- Left side of the small welded frame that carries the shaft and insulators of a 12 kV knife switch.
- Datum: x from the panel's left side, y back from the frame's front, z from the floor.
- Shaft axis: y = 540, z = 650. Its bush has a 32 mm seat and a 39 mm flange, which bears on this part's inner face at x = 220. It must line up with a bush 610 mm to the right.
- Two cross channels are welded to that face, z 625 to 655, at y 390 to 470 and 705 to 835.
- Front support: a beam's rear face at y = 365, with an M8 bolt from the front at x = 248, z = 650.
- Rear support: a beam's underside at z = 625, with an M8 thread at x = 248, y = 930. Its front is at y = 905; welding may shift it by 3 mm.
- Opening the switch lifts the bush with an estimated 1.9 kN.
- 400 a year, without press tools.

The cabinet's beams are welded and not machined, while the shaft needs two bushes in line. So this side belongs to a small frame of its own, whose seats are bored together after welding, and the frame adapts to the beams.

It is a 5 mm S235 strap, 50 mm high, laser-cut and folded. The front end turns inward and lies flat on the beam, with a tapped M8 hole. At the rear a foot folds inward and reaches under the other beam. Its 9 x 15 mm slot takes up the 3 mm of welding error, and the strap stops 5 mm short of that beam. A 6 mm relief separates the foot's bend from the strap.

The weakest section is at the 32 mm seat, with 9 mm of steel above and below. There 1.9 kN x 175 x 390 / 565 = 230 N m acts on 1.54 cm³, or 150 MPa. S235 yields at 235 MPa.

The model, in CadQuery:

```python
"""Left knife side."""

import cadquery as cq

FRAME_TOP = 2180
MEMBER = 60
SIDE_RAIL_Z = (0, 625, 1638, FRAME_TOP - MEMBER)  # lower edges
CLEARANCE = {4: 4.5, 5: 5.5, 6: 6.6, 8: 9, 10: 11, 12: 13.5}  # holes for bolts, ISO 273 medium
SWITCH_HALF, SWITCH_PLATE, SWITCH_SHAFT_D = 305, 5, 25
BEAM_HOLE = 25
BEAM_Z = SIDE_RAIL_Z[1]
BEAM_Y = (195, 365, 905)  # webs
KNIFE_SHAFT = (540, 650)
KNIFE_BOLT_X = SWITCH_HALF - 28
MAIN_SHAFT_D = 30

BUSH_SEAT = {SWITCH_SHAFT_D: 32, MAIN_SHAFT_D: 38}
KNIFE_FOOT_Y = BEAM_Y[2] + BEAM_HOLE


def make_right_knife_side():
    """A strap whose front end lies on the middle beam's web, and whose slotted foot lies under the switch beam, wherever that was welded.
    Origin in the shaft's hole, on the inner face."""
    front, rear, bolt_y = [y - KNIFE_SHAFT[0] for y in (BEAM_Y[1] + SWITCH_PLATE / 2, BEAM_Y[2] - 5, KNIFE_FOOT_Y)]
    half, middle, bolt_x, toe = KNIFE_SHAFT[1] - BEAM_Z, SWITCH_PLATE / 2, KNIFE_BOLT_X - SWITCH_HALF, -45

    # strap, folded at the front
    strap = (
        cq.Workplane("XY", origin=(0, 0, -half))
        .polyline([
            (toe, front - middle), (SWITCH_PLATE, front - middle), (SWITCH_PLATE, rear),
            (0, rear), (0, front + middle), (toe, front + middle),
        ])
        .close()
        .extrude(2 * half)
        .edges("|Z and >X and <Y").fillet(2 * SWITCH_PLATE)
        .edges("|Z").edges(cq.selectors.NearestToPointSelector((0, front + middle, 0))).fillet(SWITCH_PLATE)
    )
    relief = cq.Workplane("XY", origin=(0, rear - 56, -half)).box(SWITCH_PLATE, 56, 2 * SWITCH_PLATE, centered=False)

    # foot, folded under the beam
    foot = (
        cq.Workplane("XZ", origin=(0, rear, 0))
        .polyline([
            (0, 0), (SWITCH_PLATE, 0), (SWITCH_PLATE, -half - SWITCH_PLATE),
            (toe, -half - SWITCH_PLATE), (toe, -half), (0, -half),
        ])
        .close()
        .extrude(50)
        .edges("|Y and >X and <Z").fillet(2 * SWITCH_PLATE)
        .edges("|Y").edges(cq.selectors.NearestToPointSelector((0, rear - 25, -half))).fillet(SWITCH_PLATE)
    )
    tongue = cq.Workplane("XY", origin=(toe, rear, -half - SWITCH_PLATE)).box(
        -2 * SWITCH_PLATE - toe, bolt_y + 18 - rear, SWITCH_PLATE, centered=False
    )

    slot = (
        cq.Workplane("XY", origin=(bolt_x, bolt_y, -2 * half))
        .slot2D(6 + CLEARANCE[8], CLEARANCE[8], 90)
        .extrude(2 * half)
    )
    bush_hole = cq.Workplane("YZ").circle(BUSH_SEAT[SWITCH_SHAFT_D] / 2).extrude(SWITCH_PLATE)
    bolt_hole = cq.Workplane("XZ", origin=(bolt_x, front, 0)).circle(8 / 2).extrude(SWITCH_PLATE, both=True)

    return strap.cut(relief).union(foot).union(tongue).cut(slot).cut(bush_hole).cut(bolt_hole)


result = make_right_knife_side().mirror("YZ")
```
